A cooling fan reverses its blades by oil pressure. The oil has to cross the air stream behind the turning blades, from the shroud's right wall to near the hub.

Datum: the fan's axis at the blades' rear edge; x aft, y to the right, z up.

- The line runs level at x 31, z 62.
- The shroud's wall is at y 236 to 238. It has an 8.3 mm hole there for the line.
- A flat steel bar spans the shroud just above, its underside at z 66; it can hold the line.
- Hoses join both ends by cutting-ring fittings. The inner end must lie between y 50 and y 80.
- The blades stray up to 7 mm; the cooler begins at x 45.
- Oil at up to 160 bar.
- 250 a year.

A hose here could sag into the blades, so the crossing is rigid: straight hydraulic tube in S235, sawn to length, which welds readily to the shroud and to the blocks that hold it.

The 8 mm outside diameter fits the wall's hole. It blocks little air and stays 27 mm behind the blades, 20 when they stray. A 1.5 mm wall leaves a 5 mm bore. At 160 bar the hoop stress is about 16 × 8 / (2 × 1.5) = 43 MPa, far under the steel's 235.

The tube is 194 mm long, from y 62 to y 256. That leaves 18 mm outside the shroud for one fitting and puts the other end beside the hub, so its hose is only a short loop. There are no bends. It is powder-coated together with the shroud, but both ends stay bare, because a cutting ring has to bite into clean steel.

The inner fitting's nut is 17 mm across flats, so it stands 4.5 mm out from the tube. With its underside at z 66, the bar lies against the tube and runs on past its end, and the nut can't go on. The bar's designer is therefore asked to raise it 20 mm, its underside to z 86. That is 24 mm above the tube's axis; the nut's corners reach 10 mm from the axis, and the jaws of its spanner about 20 mm. Two steel blocks 20 mm high, asked for with the bar and welded between bar and tube, hold the line; both must sit beyond y 100, to leave the nut room. The model below holds only the tube.

The model, in build123d:

```python
"""Fan pipe."""

from functools import cache
from build123d import *

CUT = Mode.SUBTRACT
FAN_PIPE = (8, 1.5)
FAN_PIPE_Y = (62, 256)


def holes(diameter, *places):
    """Round holes in the sketch at hand."""
    with Locations(*places):
        Circle(diameter / 2, mode=CUT)


@cache
def make_fan_pipe():
    """Takes the reversing oil behind the blades; a hose joins each end by a cutting ring.
    z = 0 is the inner end, 62 to the right of the fan's axis, and z runs on to the right."""
    outside, wall = FAN_PIPE
    with BuildPart() as pipe:
        with BuildSketch():
            Circle(outside / 2)
            holes(outside - 2 * wall, (0, 0))
        extrude(amount=FAN_PIPE_Y[1] - FAN_PIPE_Y[0])
    return pipe.part


result = make_fan_pipe()
```
